The pump of our pool robot blows out through the tail, and its jet presses the robot on floor and walls. This part surrounds the propeller, aims the jet and keeps fingers out.

Zero is the centre of the port in the tail's outer face. The face looks 18° above the horizontal. The pump's axis rises at 40° and crosses the face 0.5 mm above zero. The propeller, 64 mm across, lies 31 to 49 mm behind the face along that axis. The port is 76 mm wide and 83 mm high. Four screw bosses for 3.5 mm screws stand at ±35 mm across and ±31 mm up the face. Rollers leave ±50 mm of width.

16 m³/h must leave at about 3 m/s, 65° above the horizontal. No opening may be 5 mm wide or more. The propeller must be reachable from outside for clearing hair. Sun, chlorinated water; 20,000 a year.

Duct and louvres are one ASA moulding, so a single part comes off the tail and the propeller lies open. An 88 x 88 mm flange, 2.5 mm thick, seats on the tail with four screws from outside.

The duct has a radius of 34 mm at its mouth, 2 mm more than the propeller, and narrows slightly toward the tail so that the core draws out.

The jet has to turn up by 25° from the pump's axis. Seven slots across the duct lean that way in a plate that reaches 7 mm out from the tail. They are 4 mm wide, under the finger limit, with 2.5 mm bars between them. A spine in the middle halves the bars' span.

With draft the slots leave about 1,500 mm², and 4.4 litres a second through that gives 3 m/s. The slots' walls are drafted from both sides, so cavity and core meet inside them and no slides are needed.

CAD program (FreeCAD, mm):

```python
"""Flow guide. z runs out along the pump's axis, y across the robot and x upward; the origin lies on that axis, 111.4 mm behind the tail's outer face.
OUTLET and TAIL_TOP are (forward, up) from the floor under the robot's rear axle."""

import math
import FreeCAD as App
import Part
from FreeCAD import Vector

PUMP_RISE, OUTLET, BLOCK_BACK = 40, (-59, 189.5), 110  # the slope of the pump's axis, where it leaves the tail
JET_RISE = 65  # the louvres turn the jet of 13.3 N so that 12.1 N press the tyres on and 5.6 N push forward: the robot backs away at a friction of 0.35
TAIL_TOP, TAIL_LEAN = (-43, 243), 18
SKIN = 2.5
LEAST_DRAFT = 0.6
ROOT_R, SHUT_OFF = 1.2, 3.5  # inside corners, and the lean of edges at which steel shuts on steel
GUIDE_W, GUIDE_PITCH, LOUVRE_H, SLOT_W, SLOTS = 88, (70, 62), 7, 4, 7  # 16 m3/h leave at 3 m/s, through slots too narrow for a child's finger
DUCT_R = 34
DUCT_Z = 63


def sin(a):
    return math.sin(math.radians(a))


def cos(a):
    return math.cos(math.radians(a))


def tan(a):
    return math.tan(math.radians(a))


def frame(origin, x_dir, z_dir):
    return App.Placement(origin, App.Rotation(x_dir, z_dir.cross(x_dir), z_dir, "ZXY"))


BLOCK = frame(Vector(OUTLET[0] + BLOCK_BACK * cos(PUMP_RISE), 0, OUTLET[1] - BLOCK_BACK * sin(PUMP_RISE)), Vector(sin(PUMP_RISE), 0, cos(PUMP_RISE)), Vector(-cos(PUMP_RISE), 0, sin(PUMP_RISE)))
TAIL = frame(Vector(TAIL_TOP[0], 0, TAIL_TOP[1]), Vector(0, 1, 0), Vector(-cos(TAIL_LEAN), 0, sin(TAIL_LEAN)))
OUTLET_Y = TAIL.inverse().multVec(Vector(OUTLET[0], 0, OUTLET[1])).y
GUIDE_SCREWS = [(i * GUIDE_PITCH[0] / 2, OUTLET_Y + j * GUIDE_PITCH[1] / 2) for i in (-1, 1) for j in (-1, 1)]


def spaced(count, pitch):
    return [(k - (count - 1) / 2) * pitch for k in range(count)]


GUIDE_FACE = BLOCK.inverse() * TAIL
LOUVRES = frame(Vector(0, 0, (LOUVRE_H / 2 - GUIDE_FACE.inverse().multVec(Vector()).z) / cos(PUMP_RISE - TAIL_LEAN)), Vector(0, 1, 0), Vector(sin(JET_RISE - PUMP_RISE), 0, cos(JET_RISE - PUMP_RISE)))  # z runs along the jet
GUIDE_HOLES = [GUIDE_FACE.multVec(Vector(x, y, SKIN / 2)) for x, y in GUIDE_SCREWS]


def off_tail(start, end):
    """All that lies between two heights over the tail's face."""
    return Part.makeBox(400, 400, end - start, Vector(-200, OUTLET_Y - 200, start)).transformed(GUIDE_FACE.toMatrix())


def louvre_slots(way):
    """The halves of the slots that are drafted from inside (way 1) or from outside (way -1)."""
    r, halves = DUCT_R - 0.8, []
    arc_y = 1 / (2 * (1 - r))  # centre of the arc through (r, 1), (0, r) and (-r, 1)
    arc_r = r - arc_y
    taper = 18 * tan(LEAST_DRAFT)
    for y in spaced(SLOTS, SLOT_W + SKIN):
        middle = LOUVRES.multVec(Vector(0, y, -y * tan(JET_RISE - TAIL_LEAN)))
        lean = App.Placement(Vector(middle.x, 0, middle.z), App.Rotation(Vector(0, 1, 0), -SHUT_OFF))
        side = Part.makeBox(10, 2 * DUCT_R, 40, Vector(-5 * way - 5, -DUCT_R, -20)).transformed(lean.toMatrix())
        start, end = middle.z - 9 * way, middle.z + 9 * way
        round_end = Part.makeCone(arc_r, arc_r - taper, 18, Vector(0, arc_y, start), Vector(0, 0, way))
        profile = [Vector(-40, 1, start), Vector(-40, 1 + taper, end), Vector(-40, 40, end), Vector(-40, 40, start)]
        beside_spine = Part.Face(Part.makePolygon(profile + profile[:1])).extrude(Vector(80, 0, 0))
        slot = Part.makeBox(2 * DUCT_R, SLOT_W, 120, Vector(-DUCT_R, y - SLOT_W / 2, -60)).transformed(LOUVRES.toMatrix())
        halves.append(slot.common(round_end.common(beside_spine).common(side)).common(off_tail(0, LOUVRE_H)))
    return halves + [s.mirror(Vector(), Vector(0, 1, 0)) for s in halves]


# duct
points = [(DUCT_R + 0.8, DUCT_Z), (DUCT_R + 2, DUCT_Z), (DUCT_R + 2.7, 130), (DUCT_R - 0.7, 130), (DUCT_R, DUCT_Z + 1.5)]
profile = [Vector(x, 0, z) for x, z in points]
guide = Part.Face(Part.makePolygon(profile + profile[:1])).revolve(Vector(), Vector(0, 0, 1), 360)
guide = guide.cut(off_tail(SKIN / 2, 60))

# flange
height = GUIDE_W * cos(PUMP_RISE - TAIL_LEAN)
flange = Part.makeBox(height, GUIDE_W, 45, Vector(-height / 2, -GUIDE_W / 2, 90))
flange = flange.makeFillet(10, [e for e in flange.Edges if e.BoundBox.ZLength > 1])
guide = guide.fuse(flange.common(off_tail(0, SKIN))).removeSplitter()

# louvres
louvre_r = DUCT_R + 1.8
louvres = Part.makeCone(louvre_r, louvre_r - 50 * tan(LEAST_DRAFT), 50, Vector(0, 0, 90))
guide = guide.fuse(louvres.common(off_tail(SKIN / 2, LOUVRE_H))).removeSplitter()

# both sides of the flange, but not inside the duct
to_face = GUIDE_FACE.inverse()
roots = [e for e in guide.Edges if e.Length > 225 and -0.1 < to_face.multVec(e.CenterOfMass).z < SKIN + 0.1]
guide = guide.makeFillet(ROOT_R, roots)

holes = [Part.makeCylinder(2.3, 45, Vector(p.x, p.y, 90)) for p in GUIDE_HOLES]
guide = guide.cut(louvre_slots(1) + louvre_slots(-1) + holes).removeSplitter()

result = guide
Part.show(result)
```
